Front shell of a toy robot's head, which a child tips back by hand with up to 10 N. Heights are above the head's underside, depths forward from the seam with the rear shell.

- Base plate: its top is at 1.6 mm. It has an upright tab, 2 mm thick, centred on the seam, clamped between the shells by screws 22 mm each side of the middle at height 7.5.
- The rear shell also has a socket, 4.6 mm across and 1 deep, in the middle at height 50.
- Circuit board: 32 mm wide, from height 14.5 to 46, at depth 10 to 11.6, with holes in the middle at 18 and 42.5. Its lamps and receiver face forward.
- Visor: a curved strip, its ends at depth 11.45 and from height 22.6 to 38.0, glued on.
- Ear caps start 29.6 mm each side of the middle.
- Face mask: glued on over the front and sides, from height 0 to about 45 at the seam, at least 0.1 mm clear of the shell. It leaves the visor open.
- Top at 65 mm or lower.
- Red outside; 100,000 a year.

Board, visor, face mask and rear shell all hang on this piece, so it is a domed ABS shell, 1.6 mm thick and 59 mm wide, sprayed red.

The visor needs a clear view for the lamps and the infrared receiver. A slot 16.2 mm high at its back edge cuts the whole face from depth 11.4 forward, and the visor's ends lie in it with 0.4 mm above and below. The sides behind the slot still join brow and chin.

Two bosses end at depth 11.6 and carry the board from behind, so it can be screwed in before the head is closed.

The two lower bosses stop 1 mm short of the seam. That leaves room for half of the base's tab, and the same screws clamp base and shells together. The top boss stands 1 mm past the seam and centres the rear shell. Short webs tie the lower two to the wall.

A ridge along the crown reaches 63 mm. Solid, it would be 4.2 mm thick at the seam against 1.6 mm for the shell, so it would sink where it shows and cool slowly. It is therefore cored from the seam, up to 61.4 mm, which leaves walls of about 1.6 mm. The top boss's screw needs a hole only to depth 5.5. Solid beyond that, the boss would be 4.8 mm thick where it meets the crown, mostly above the face mask, and would sink there too, so its hole runs on to depth 19, which leaves about 2 mm. All of it draws straight forward from a two-plate mould.

The part in CadQuery (millimetres):

```python
"""Helmet front. X runs across, Y up and Z forward from the seam; the head's underside is at Y = 257 (HEAD_Z), so take 257 off for heights above it."""

from math import hypot, radians, tan
import cadquery as cq

WALL = 1.6
DRAFT = 1.0
PIN_DRAFT = 0.6  # bosses, ribs and bores
GAP = 0.1  # between moulded pieces that are trapped or glued
SMALL = dict(length=6.5, pilot=1.7, boss=4.4)  # tapping screw 2.2 x 6.5
SPIGOT = 1.0  # a screw boss enters its mate by this much, and so locates the halves


def post(at, d, z0, z1, draft=PIN_DRAFT):
    """A round boss or core pin, d across at z0; it narrows toward z1, or widens if draft is negative."""
    high = z1 - z0
    return cq.Solid.makeCone(d / 2, d / 2 - high * tan(radians(draft)), high, cq.Vector(at[0], at[1], z0))


def hull(rows, full, inset=0, ruled=False, open_below=False):
    """Half of a flowing body, standing on its seam z = 0. A row (y, half width, height) is an arch across X = 0:
    full 0 is half an ellipse, 1 nearly square. With inset it is the room inside, which runs out through an open lower end."""
    arches, last = [], len(rows) - 1
    for k, (y, a, height) in enumerate(rows):
        (y0, a0, h0), (y1, a1, h1) = rows[max(k - 1, 0)], rows[min(k + 1, last)]
        steep = min(hypot(a1 - a0, y1 - y0) / (y1 - y0), 2.5)
        climb = min(hypot(1, (h1 - h0) / (y1 - y0)), 2.5)
        end = {0: 1, last: -1}.get(k, 0)
        y += end * (-1 if open_below and k == 0 else inset)
        high, half = height - inset * climb, a - inset * steep
        wide = 0.62 + 0.38 * full
        low = high * wide
        top = (32 * high - 10 * low) / 20
        lean = low * tan(radians(1.5 * DRAFT))
        poles = [(-half, 0), (lean - half, low), (-wide * (half - lean), top), (wide * (half - lean), top), (half - lean, low), (half, 0)]
        slope = end * tan(radians(1.5 * DRAFT))
        arches.append(cq.Edge.makeBezier([cq.Vector(x, y + slope * z, z) for x, z in poles]))
    body = cq.Solid.makeLoft([cq.Wire.assembleEdges([arch]) for arch in arches], ruled)
    skin = [face for face in body.Faces() if face.geomType() != "PLANE"]
    rims = (arches[0], arches[-1])
    chords = [cq.Edge.makeLine(arch.startPoint(), arch.endPoint()) for arch in rims]
    ends = [cq.Face.makeFromWires(cq.Wire.assembleEdges([arch, chord])) for arch, chord in zip(rims, chords)]
    seam = [edge for face in skin for edge in face.Edges() if abs(edge.positionAt(0.5).z) < 1e-5]
    base = cq.Face.makeFromWires(cq.Wire.assembleEdges(seam + chords))
    return cq.Solid.makeSolid(cq.Shell.makeShell([*skin, *ends, base]))


def tie(at, way, width, z0, z1=70):
    """Joins a boss to the wall that lies in that direction, so that no slit is left between them."""
    grow = 2 * (z1 - z0) * tan(radians(PIN_DRAFT))
    plane = cq.Plane(origin=(at[0] + way * 4.5, at[1], z1), xDir=(1, 0, 0), normal=(0, 0, -1))
    return cq.Workplane(plane).rect(9 + grow, width + grow).extrude(z1 - z0, taper=PIN_DRAFT).val()


def pilot_hole(at, z, deep=SMALL["length"]):
    return post(at, SMALL["pilot"] + 0.06, z, z + deep, 0.55)


HEAD_Z = 257
PLATE_TOP = HEAD_Z + WALL
SKULL = [(PLATE_TOP + GAP, 29, 29), (272, 29.5, 29.8), (285, 29.2, 29.6), (295, 27.7, 28.2), (303, 24.6, 25.2), (310, 19.2, 19.6), (315, 12.4, 12.8), (318, 4, 4)]
SKULL_FULL = 0.12
WINDOW = (280.6, 294, 12.4)  # the visor's window: bottom, top, and its ends from the seam
HELMET_SCREWS = [(-22, 264.5), (22, 264.5), (0, 307)]  # the lower two clamp the base plate's tab, the top one joins the shells
EYE_BOARD_Z = 10
EYE_BOARD_SCREWS = [(0, 275), (0, 299.5)]

crest = [(304, 7, 23), (311, 8, 19.6), (316.5, 8.4, 11.6), (320, 8, 3.4)]
half = cq.Workplane(obj=hull(SKULL, SKULL_FULL)).union(cq.Workplane(obj=hull(crest, 1)))

# the room inside, less the bosses and their ties
inside = [post(HELMET_SCREWS[2], SMALL["boss"], -SPIGOT, 70, -PIN_DRAFT)]
inside += [post(p, SMALL["boss"], 1, 40, -PIN_DRAFT) for p in HELMET_SCREWS[:2]]
inside += [tie(p, way, 4, 6) for p, way in zip(HELMET_SCREWS, (-1, 1))]
inside += [post(p, SMALL["boss"], EYE_BOARD_Z + 1.6, 40, -PIN_DRAFT) for p in EYE_BOARD_SCREWS]
room = hull(SKULL[:-1] + [(317.4, 7.5, SKULL[-1][2] + 4.5)], SKULL_FULL, WALL, open_below=True)
half = half.cut(cq.Workplane(obj=room.cut(*inside)))

window = (
    cq.Workplane("YZ")
    .polyline([(WINDOW[0] - 1.4, WINDOW[2] - 1), (WINDOW[0] - 2, 45), (WINDOW[1] + 2, 45), (WINDOW[1] + 1.4, WINDOW[2] - 1)])
    .close()
    .extrude(40, both=True)
)
half = half.cut(window)

core = [(310.4, 6.3, 17.9), (313, 6.6, 14.5), (316, 6.8, 8.8), (318.4, 6.4, 2.8)]
half = half.cut(cq.Workplane(obj=hull(core, 1, ruled=True)))  # hollows the crest from the seam, about WALL inside its skin

# the spigot on the top boss
spigot = cq.Workplane("XY", origin=(*HELMET_SCREWS[2], -SPIGOT)).circle(SMALL["boss"] / 2).extrude(SPIGOT + 0.5)
half = half.union(spigot)

holes = [pilot_hole(HELMET_SCREWS[2], -SPIGOT, 20)]  # deeper than the screw needs, so that the boss doesn't sink the crown
holes += [pilot_hole(p, 1, 7.2) for p in HELMET_SCREWS[:2]]
holes += [pilot_hole(p, EYE_BOARD_Z + 1.6) for p in EYE_BOARD_SCREWS]
for hole in holes:
    half = half.cut(cq.Workplane(obj=hole))

result = half
```
